This is the walking surface of a 260 mm prosthetic foot, 95 mm wide at the ball, whose foam body is moulded onto it; 5,000 are needed a year. Measured from the ankle bolt's axis and the ground under the ball, it carries a flat rubber pad with its underside 4 mm up, 91 to 131 mm ahead and 45 to 47 mm wide, and a rubber cushion with its underside 12 mm up, 27 to 63 mm behind, while the tread rises from 0 at the ball to 10 mm from the shank back. A 20 mm washer must pass at the bolt, where a removable plug with a 27 by 1.5 mm flange and a 22.1 mm barrel snaps in flush, its bead starting 3.5 mm above the tread, and each step brings 1,533 N on wet or gritty ground.

Grit and water ask for a tough tread that still bends with the toes, so I choose wear-resistant polyurethane, TPU. The double-curved form calls for injection moulding.

The sole is a 2 mm tray. Its edge climbs from about 8 mm at the outer ball to about 36 mm at the inner arch and stands 0.5 mm proud of the foam. At the ball the inside is filled up to a level seat at 4 mm, so the flat pad bears all over; this is the thickest place, and the sprue goes there.

Round the 22 mm bore a 37 mm collar makes the sole 3.5 mm thick, because 2 mm would leave only 0.5 mm above the flange's recess for the bead to hold. The recess is 27.5 mm wide and 1.5 mm deep. A short taper leads the plug in, and a notch 2.2 mm deep reaches past the flange, so a screwdriver can lift it.

The model, in FreeCAD:

```python
"""Sole."""

import math
import FreeCAD as App
import Part
from FreeCAD import Vector

CAGE = [
    (  75,   0, 24),  # back of the heel
    (  71, -26, 24),
    (  37, -37, 32),
    (   5, -35, 39),  # inner ankle
    ( -32, -35, 31),  # arch
    ( -65, -34, 18),
    (-115, -46,  9),  # inner ball
    (-157, -32,  8),
    (-178, -30, 10),
    (-186, -18, 12),  # big toe
    (-186,  -2, 12),  # first groove
    (-185,  15, 12),
    (-178,  29, 11),
    (-168,  41, 10),  # fourth groove
    (-159,  51,  8),  # little toe
    (-117,  54,  7),  # outer ball
    ( -68,  45, 10),
    ( -30,  39, 14),  # outer flank
    (   5,  39, 19),  # outer ankle
    (  38,  39, 22),
    (  71,  26, 24),
]
RIBS_A_ROW, RIBS_A_TOE = 4, 14                    # ribs from one row to the next
CLOSING_ROW = 18                                  # the loft closes at the outer ankle
CLOSING_RIBS = (0.01, 0.02, 0.05, 0.12)           # keep the skin fair there
LEAN = 0.06                                       # how far the skin leans in on each side of the seam
GROOVES = [(10, 3.5, 13, 8), (11, 4.5, 8, 9), (12, 5, 8, 8), (13, 6.5, 8, 9)]
GROOVE_ROOT_R = 0.7
HEEL_HEIGHT = 10
BALL_X = -115
SHANK_X = -22
TOE_SPRING, TOE_LENGTH = 4, 70
SEAM_STEP = 0.5                                   # the sole's edge stands out from the foam
SOLE_T, FLAT_R = 2, 20                            # its thickness, and the flat round the bolt
SOLE_ROUND, SOLE_TUCK = 5, 0.25                   # its edge turns under, furthest at the arch
ACCESS_D = 22                                     # passes an ISO 4762 M10 bolt and its washer
COLLAR_D, COLLAR_H = 37, 3.5                      # the sole is thicker round the plug
PLUG_T = 1.5
FLANGE_D, FLANGE_PLAY = 27, 0.5                   # the plug's flange stops flush in a recess of the sole
LEAD_ANGLE = 20
LEAD_IN = 0.8                                     # on the sole's bore
PRY_W, PRY_L, PRY_DEPTH = 7, 4, 2.2               # a notch in the sole lets a screwdriver under the flange
LAND_Z = 13
BELLY_Z = 22
PLATE_T = 3
STRIP_T, STRIP_R = 2, 6
PAD_T = 5
PAD = [(-91, -22), (-91, 23), (-131, 25), (-131, -22)]
PAD_SEAT_Z = 1.8                                  # the pad's seat rises from inside the sole
PLATE_Z = BELLY_Z - PLATE_T
STRIP_Z = LAND_Z - 2 * STRIP_T
PAD_Z = STRIP_Z - PAD_T
UP = Vector(0, 0, 1)


def sole_z(x):
    """Height of the tread: the toes curl up from the ball, and the shank rises to the heel."""
    if x < BALL_X:
        return TOE_SPRING * ((BALL_X - x) / TOE_LENGTH) ** 2
    return HEEL_HEIGHT * (1 - math.cos(math.pi * min((x - BALL_X) / (SHANK_X - BALL_X), 1))) / 2


def cage_row(u):
    """The cage's row at u; u counts rows round the foot, and may lie between two."""
    i = math.floor(u)
    t = u - i
    # uniform cubic B-spline
    shares = ((1 - t) ** 3, 3 * t ** 3 - 6 * t ** 2 + 4, -3 * t ** 3 + 3 * t ** 2 + 3 * t + 1, t ** 3)
    point = Vector(0, 0, 0)
    for k, share in enumerate(shares):
        point = point + Vector(*CAGE[(i - 1 + k) % len(CAGE)]) * (share / 6)
    return point


def seam_point(u):
    """The seam at u, with the grooves pressed in: sharp at the notch."""
    plain = cage_row(u)
    x = plain.x
    for row, notch, inner, outer in GROOVES:
        if abs(u - row) < 1.6:
            off = plain.y - cage_row(row).y
            reach = inner if off < 0 else outer
            aside = (math.hypot(off, GROOVE_ROOT_R) - GROOVE_ROOT_R) / (math.hypot(reach, GROOVE_ROOT_R) - GROOVE_ROOT_R)
            x += notch * max(1 - aside, 0) ** 2.5
    return Vector(x, plain.y, plain.z)


def outward(u):
    along = cage_row(u + 0.05) - cage_row(u - 0.05)
    return UP.cross(along).normalize()


def sole_section(u, depth=0.0):
    """From the flat round the bolt across the tread and up to the seam, at this depth inside the sole.

    Gives the points on the tread, and the poles of the turn up to the seam.
    """
    row, seam, out = cage_row(u), seam_point(u), outward(u)
    height = seam.z - SEAM_STEP - sole_z(seam.x)
    top = seam + out * (SEAM_STEP - depth) - UP * (SEAM_STEP * (1 - depth / SOLE_T))
    corner = top - out * (LEAN * height)
    edge = seam + out * (SEAM_STEP - SOLE_ROUND - SOLE_TUCK * height - depth / 3)
    middle = (Vector(row.x, row.y, 0) - out * SOLE_ROUND).normalize() * FLAT_R
    flat = [middle + (edge - middle) * (k / 8) for k in range(9)]
    tread = [Vector(p.x, p.y, sole_z(p.x) + depth) for p in flat]
    corner = Vector(corner.x, corner.y, sole_z(corner.x) + depth)
    return tread, [tread[-1], corner, top]


def spline(points):
    curve = Part.BSplineCurve()
    curve.interpolate(Points=points, Parameters=[float(k) for k in range(len(points))])
    return curve.toShape()


def bezier(poles):
    curve = Part.BezierCurve()
    curve.setPoles(poles)
    return curve.toShape()


def section(u):
    """The tray's section: out along the tread, over the seam and back inside."""
    tread, turn = sole_section(u)
    inner_tread, inner_turn = sole_section(u, SOLE_T)
    seam = seam_point(u)
    return Part.Wire([
        spline(tread),
        bezier(turn),
        Part.makeLine(turn[-1], seam),
        Part.makeLine(seam, inner_turn[-1]),
        bezier(inner_turn[::-1]),
        spline(inner_tread[::-1]),
    ])


def round_loft(section):
    """A solid lofted once round the foot through section(u), with both ends capped."""
    counts = [RIBS_A_TOE if GROOVES[0][0] - 1 <= i <= GROOVES[-1][0] else RIBS_A_ROW for i in range(len(CAGE))]
    places = [CLOSING_ROW + u for u in CLOSING_RIBS]
    places += [i + k / n for i, n in enumerate(counts) for k in range(n)]
    places.sort(key=lambda u: (u - CLOSING_ROW) % len(CAGE))
    loft = Part.makeLoft([section(u) for u in places], False, False, True, 8)
    # the closed edges round the flat
    ends = [e for e in loft.Edges
            if e.isClosed() and math.hypot(e.Vertexes[0].X, e.Vertexes[0].Y) < FLAT_R + 0.1]
    shell = Part.makeShell(loft.Faces + [Part.Face(Part.Wire([e])) for e in ends])
    shell.sewShape()
    if shell.Volume < 0:
        shell.reverse()
    return Part.makeSolid(shell)


def pad_seat():
    corners = [Vector(x, y, PAD_SEAT_Z) for x, y in PAD]
    block = Part.Face(Part.makePolygon(corners + corners[:1])).extrude(UP * (PAD_Z - PAD_SEAT_Z))
    return block.makeFillet(STRIP_R, [e for e in block.Edges if e.BoundBox.ZLength > 1])


def access_bore():
    """The way from the tread to the bolt, with the plug's recess and its lead-in."""
    r, recess, shelf = ACCESS_D / 2, (FLANGE_D + FLANGE_PLAY) / 2, HEEL_HEIGHT + PLUG_T
    profile = [
        (0, HEEL_HEIGHT - PLUG_T),
        (recess, HEEL_HEIGHT - PLUG_T),
        (recess, shelf),
        (r + LEAD_IN * math.tan(math.radians(LEAD_ANGLE)), shelf),
        (r, shelf + LEAD_IN),
        (r, PLATE_Z),
        (0, PLATE_Z),
    ]
    points = [Vector(x, 0, z) for x, z in profile]
    return Part.Face(Part.makePolygon(points + points[:1])).revolve(Vector(0, 0, 0), UP, 360)


def pry_notch():
    recess = (FLANGE_D + FLANGE_PLAY) / 2
    return Part.makeBox(PRY_W, PRY_L, 2 * PRY_DEPTH,
                        Vector(-PRY_W / 2, recess - PRY_L / 2, HEEL_HEIGHT - PRY_DEPTH))


def make_sole():
    # A thin tray of wear-resistant polyurethane, with a level seat for the ball pad and a low collar for the plug
    tray = round_loft(section)
    collar = Part.makeCylinder(COLLAR_D / 2, COLLAR_H - SOLE_T / 2, Vector(0, 0, HEEL_HEIGHT + SOLE_T / 2))
    sole = tray.fuse(pad_seat()).fuse(collar)
    return sole.cut(access_bore()).cut(pry_notch())


result = make_sole()
Part.show(result)
```
